A hot 32 mm barrel has to be held on a plastic grip by this part, which also earths it through an M3 ring lug inside the grip. From the barrel's axis at its rear end (y forwards, z up), the grip's top lies at z -31.5, with an opening in its left half from x -11.65 to 0 and y -0.15 to 11.65. Inside, the left half has a 3.9 mm square peg at y/z 5.75/-54, and a 2.9 mm screw at 22.9/-41 draws two bosses together, whose faces stand at x -11.5 and -8.4. A 6 mm tube comes down from the barrel at y 16.4 and must stay clear. The worst load is 15 N at the nozzle's tip, y 135.4, up or sideways, and 3,000 are needed each year.

Heat says keep the barrel off the plastic, and the load says hold it at two points well apart. I fold one strip of 1.5 mm stainless 304, laser cut, into a frame 23 mm wide. Its top is a saddle curved to the barrel for spot welds, and its floor lies on the grip with 12.5 mm of air between floor and saddle.

Both ends of the strip run down into the grip side by side. Two thicknesses and a 0.1 mm gap make 3.1 mm, just the room between the bosses. A 4.1 mm square hole in each sits on the peg, and wings reach forward to the screw. Peg and screw are 17 mm apart along the barrel, so 15 N at the tip becomes 15 x 112.5/17 = about 100 N at the peg.

The inner end turns across at the bottom as a foot for the earth lug. I expect yield from about 18 N at the tip, a thin margin that needs a test.

CAD program (CadQuery, mm):

```python
"""Bracket. One strip, folded into a frame that stands on the deck; its two ends run down into the grip side by side.

The origin lies on the barrel's axis, 2.6 mm behind its rear end (y forwards, z up); the deck is the grip's top.
"""

import math
import cadquery as cq

CLEAR = {3: 3.4, 4: 4.5}
FOIL = 0.5
GASKET_T = 3
SQUEEZE = 0.9
BARREL_D = 32
BARREL_BACK = FOIL + GASKET_T - SQUEEZE
BARREL_R = BARREL_D / 2
BRACKET_W, BRACKET_L, BRACKET_T, SADDLE = 23, 11.5, 1.5, 21
LEG_END, LEG_GAP, PEG, PEG_Z, EARTH_X, WING_TOP, WING_R = -64, 0.1, 4, -54, -2, -36, 4.5
BRACKET_Y, LEG_IN = BARREL_BACK + BRACKET_L / 2, BRACKET_W / 2 - 2 * BRACKET_T - LEG_GAP
DECK_TOP = -31.5
DECK_H = 9.5
UPPER_SCREW = (25.5, DECK_TOP - DECK_H)


def rounded(corners):
    """A polygon whose corners (u, v, radius) are rounded."""
    outline = cq.Sketch().face(cq.Wire.makePolygon([cq.Vector(u, v, 0) for u, v, _ in corners], close=True))
    for u, v, radius in corners:
        if radius:
            outline = outline.vertices(cq.selectors.NearestToPointSelector((u, v, 0))).fillet(radius).reset()
    return outline


m, bend, tip = BRACKET_T / 2, 1.5 * BRACKET_T, UPPER_SCREW[0] + WING_R
x, r, inner, floor, foot = BRACKET_W / 2 - m, BARREL_R + m, -LEG_IN - m, DECK_TOP + m, LEG_END + m
slope = math.radians(SADDLE)
vee_top, vee_under = -(r - m) / math.cos(slope), -(r + m) / math.cos(slope)
knee_top = vee_top + (x + m) * math.tan(slope)
knee_under = vee_under + (x - m) * math.tan(slope)
leg_end, foot_end = PEG_Z - 1.5 * PEG, EARTH_X + 5
wide, tight = bend + m, bend - m  # the two faces of a bend

# the folded strip: along one face of the sheet, and back along the other
strip = rounded([
    (-x - m, leg_end, 0),
    (-x - m, knee_top, wide),
    (0, vee_top, r - m),
    (x + m, knee_top, wide),
    (x + m, floor - m, wide),
    (inner + m, floor - m, tight),
    (inner + m, foot + m, tight),
    (foot_end, foot + m, 0),
    (foot_end, foot - m, 0),
    (inner - m, foot - m, wide),
    (inner - m, floor + m, wide),
    (x - m, floor + m, tight),
    (x - m, knee_under, tight),
    (0, vee_under, r + m),
    (-x + m, knee_under, tight),
    (-x + m, leg_end, 0),
])
bracket = cq.Workplane("XZ", origin=(0, tip, 0)).placeSketch(strip).extrude(tip - BARREL_BACK)

# the ends sit on a peg, and their wings reach under the deck to the upper screw
wing = rounded([
    (BRACKET_Y, WING_TOP, 0),
    (tip, WING_TOP, 2),
    (tip, UPPER_SCREW[1] - WING_R, 2),
    (BRACKET_Y, PEG_Z, 0),
])
side = (
    cq.Workplane("YZ")
    .center(BRACKET_Y, 0)
    .rect(BRACKET_L, 2 * (BRACKET_T - LEG_END))
    .extrude(BRACKET_W, both=True)
    .union(cq.Workplane("YZ").placeSketch(wing).extrude(BRACKET_W, both=True))
    .cut(cq.Workplane("YZ").center(BRACKET_Y, PEG_Z).rect(PEG + 0.1, PEG + 0.1).extrude(BRACKET_W, both=True))
    .cut(cq.Workplane("YZ").center(*UPPER_SCREW).circle(1.6).extrude(BRACKET_W, both=True))
)
bracket = bracket.intersect(side)

earth_hole = (
    cq.Workplane("XY", origin=(EARTH_X, BRACKET_Y, foot))
    .circle(CLEAR[3] / 2)
    .extrude(BRACKET_T, both=True)
)
result = bracket.cut(earth_hole)
```
